We need the piece that joins a 250 kg chain hoist to its trolley, 2,000 a year.

Take the point midway between the trolley's two M20 bolts as datum. The bolts lie level, 66 mm to each side. Spacers 37 mm across clamp the bracket on them from both faces. The hoist hangs on two 9.9 mm pins, 47 mm to each side and 30 mm below. Each pin runs through a pair of lugs on the housing, with a gap of 9 mm between them for the bracket.

Under the bracket the housing has a crowned top of 650 mm radius. Its highest point is 40.5 mm below the datum and 6.5 mm to one side. The beam's flange may come down to 22.5 mm above the bolts.

At the hoist's pull limit, 1.6 times its load, and with its own weight, the pins pull down with 2,530 and 1,610 N. Expect dust and water jets.

Everything this bracket joins lies in one plane, so a flat plate does it: 8 mm S355, laser-cut and painted. In the 9 mm gap between the lugs it has 0.5 mm of play on each side.

The eyes round the bolts are 37 mm across, like the spacers, so the clamping force meets a full face. They stay 4 mm under the lowest flange. Their holes are 20.5 mm, and those for the pins 10.2 mm.

The plate works as a beam, held at the bolts and pulled down at the pins. Between the pins it is about 21 mm deep and carries 42 N m: 42,000 / 588 mm³ = 71 N/mm², a fifth of the yield strength. Under each pin hole 5.7 mm of steel remain, which sees 2,530 / (2 x 5.7 x 8) = 28 N/mm² of shear.

That puts the lower edge 40.8 mm below the bolts. A straight edge there would meet the housing's crown at 40.5 mm, so the edge arches up between the pins.

The model, in CadQuery:

```python
"""Bracket."""

import cadquery as cq

SIDES = (-1, 1)
BOLT_PITCH = 132
BOLT_Z = 107.5
BOLT_HOLE = 20.5
EYE_D = 37
BRACKET_T, BRACKET_Z, BRACKET_ARCH = 8, (66.7, 89), 2.4  # its lower edge arches over the housing's crown
PIN_PITCH = 94
PIN_Z = 77.5
PIN_D = 10


def outline(corners):
    """A polygon of (u, v, corner radius)."""
    points = [c[:2] for c in corners]
    flat = cq.Sketch().polygon(points + points[:1])
    for u, v, radius in corners:
        if radius:
            flat = flat.reset().vertices(cq.selectors.NearestToPointSelector((u, v, 0))).fillet(radius)
    return flat.reset()


low, high = (z - BOLT_Z for z in BRACKET_Z)
edge = [(58, low, 10), (BOLT_PITCH / 2 + 13.5, -12, 0), (BOLT_PITCH / 2 - 16, 8, 0), (33, high, 12)]
corners = (
    edge
    + [(-x, z, r) for x, z, r in reversed(edge)]
    + [(-PIN_PITCH / 2, low, 50), (0, low + BRACKET_ARCH, 400), (PIN_PITCH / 2, low, 50)]
)
bolts = [(s * BOLT_PITCH / 2, 0) for s in SIDES]
pins = [(s * PIN_PITCH / 2, PIN_Z - BOLT_Z) for s in SIDES]

eyes = cq.Workplane("XY").pushPoints(bolts).circle(EYE_D / 2).extrude(BRACKET_T)

result = (
    cq.Workplane("XY")
    .placeSketch(outline(corners))
    .extrude(BRACKET_T)
    .union(eyes)
    .faces(">Z")
    .workplane(origin=(0, 0, 0))
    .pushPoints(bolts)
    .hole(BOLT_HOLE)
    .faces(">Z")
    .workplane(origin=(0, 0, 0))
    .pushPoints(pins)
    .hole(PIN_D + 0.2)
)
```
